Each roller of a heavy-load skate is driven through a gear on its inner end. 1,200 of these gears are needed a year.

**Neighbours**
- Driving idler: 19 teeth, module 3, 20 degree pressure angle, 30 mm wide, 81 mm between centres.
- Roller core: flat steel end face, 92 mm across, with a 54 mm recess 5 mm deep. Some 20 mm of steel behind the face can take fastenings.
- A fixed wall stands 31 mm from that face.
- A stationary spacer of 46.2 mm diameter passes through the middle.
- The floor is 70 mm below the axis; keep 10 mm clear of it.

**Duty**
- 428 N m rated and 1,180 N m for 10 s, both ways, at 18 rpm.
- Greased but open to dust.
- The gear must come off the roller for replacement.

The centre distance settles the teeth: 2 × 81/3 − 19 = 35. The tip diameter is 111 mm, which leaves 14.5 mm above the floor. At peak the teeth carry 1,180 / 0.0525 = 22 kN, so I hob them in 16MnCr5 and case harden it. The face is 30 mm wide like the idler's and leaves 1 mm to the wall.

A ground pilot, 4 mm long and 0.03 mm under 54 mm, centres the gear in the core. The 47 mm bore clears the spacer.

Screws alone would pass the reversing torque by friction. I add four 10 mm holes for spring pins on a 70 mm circle, each pin taking 1,180 / (4 × 0.035) = 8.4 kN. Four M8 screws between them only clamp. Their heads sink 11 mm deep, clear of the wall, and the counterbores leave nearly 7 mm of steel under the tooth roots.

The spring pins grip both the gear and the core, and the roller's tread starts 1.5 mm behind the teeth, too close for a puller's claws. So that the gear still comes off, I give it two M8 jacking threads right through, opposite each other on the 70 mm circle and kept soft in hardening. Each stands 20 degrees from a pin, which leaves 3 mm of steel to the pin's hole and 4 mm to the nearest counterbore. Once the clamping screws are out, two screws 50 mm long, threaded right up to the head, push the gear off against the core's end face.

CAD program (CadQuery, mm):

```python
"""Roller gear. Its pilot enters the roller's core; z = 0 is the face toward the wall, and z = 30 lies on the core's end face."""

from math import acos, cos, pi, radians, sin, tan
import cadquery as cq

LEAD_IN = 0.5
HUB_BORE = 47
GEAR_SCREW = 8
GEAR_SCREW_SINK = 11
GEAR_PIN = 10
GEAR_BOLT_R, GEAR_PILOT_D, GEAR_PILOT_L = 35, 54, 4
JACK_THREAD, JACK_ANGLE = 8, 20  # M8, drawn at its outside diameter and kept soft in hardening; the angle is from a pin
MODULE, PRESSURE_ANGLE, BACKLASH, FACE = 3, 20, 0.12, 30
GEAR_TEETH = 35
METRIC = {3: (0.5, 3.4, 5.5, 6.7, 2.5), 4: (0.7, 4.5, 7, 9, 3), 5: (0.8, 5.5, 8.5, 11.2, 4), 6: (1, 6.6, 10, 13.4, 5),
          8: (1.25, 9, 13, 17.9, 6), 10: (1.5, 11, 16, 22.4, 8), 12: (1.75, 13.5, 18, 26.9, 10)}


def involute(teeth):
    """The outline of a spur gear, with a tooth on +X."""
    pitch = MODULE * teeth / 2
    base, root, tip = pitch * cos(radians(PRESSURE_ANGLE)), pitch - 1.25 * MODULE, pitch + MODULE
    rolled = lambda r: tan(acos(min(base / r, 1))) - acos(min(base / r, 1))
    half = lambda r: (pi * MODULE / 2 - BACKLASH) / (2 * pitch) + rolled(pitch) - rolled(r)
    polar = lambda r, angle: (r * cos(angle), r * sin(angle))
    radii = [base + (tip - base) * (k / 5) ** 1.5 for k in range(6)]
    outline = cq.Workplane("XY").moveTo(*polar(root, -half(base)))
    for k in range(teeth):
        mid = 2 * pi * k / teeth
        outline = (
            outline
            .lineTo(*polar(base, mid - half(base)))
            .spline([polar(r, mid - half(r)) for r in radii[1:]], includeCurrent=True)
            .threePointArc(polar(tip, mid), polar(tip, mid + half(tip)))
            .spline([polar(r, mid + half(r)) for r in radii[-2::-1]], includeCurrent=True)
            .lineTo(*polar(root, mid + half(base)))
            .threePointArc(polar(root, mid + pi / teeth), polar(root, mid + 2 * pi / teeth - half(base)))
        )
    return outline.close()


def bore(d, depth, points):
    """Cylinders from z = 0 up, to be cut from the gear."""
    return cq.Workplane("XY").pushPoints(points).circle(d / 2).extrude(depth)


def on_circle(radius, first, count=4):
    return [(radius * cos(radians(first + 360 * k / count)), radius * sin(radians(first + 360 * k / count))) for k in range(count)]


def counterbore(screw):
    return METRIC[screw][2] + 1


GEAR_SCREWS, GEAR_PINS = on_circle(GEAR_BOLT_R, 45), on_circle(GEAR_BOLT_R, 0)
GEAR_JACKS = on_circle(GEAR_BOLT_R, JACK_ANGLE, 2)  # screws in these push the gear off the core's end face
GEAR_PILOT = GEAR_PILOT_D - 0.03

pilot = (
    cq.Workplane("XY", origin=(0, 0, FACE))
    .circle(GEAR_PILOT / 2)
    .extrude(GEAR_PILOT_L)
    .faces(">Z").edges().chamfer(LEAD_IN)
)

result = (
    involute(GEAR_TEETH).extrude(FACE)
    .union(pilot)
    .cut(bore(HUB_BORE, FACE + GEAR_PILOT_L, [(0, 0)]))
    .faces("<Z").edges(cq.selectors.RadiusNthSelector(0)).chamfer(LEAD_IN)
    .cut(bore(METRIC[GEAR_SCREW][1], FACE, GEAR_SCREWS))
    .cut(bore(counterbore(GEAR_SCREW), GEAR_SCREW_SINK, GEAR_SCREWS))
    .cut(bore(GEAR_PIN, FACE, GEAR_PINS))
    .cut(bore(JACK_THREAD, FACE, GEAR_JACKS))
)
```
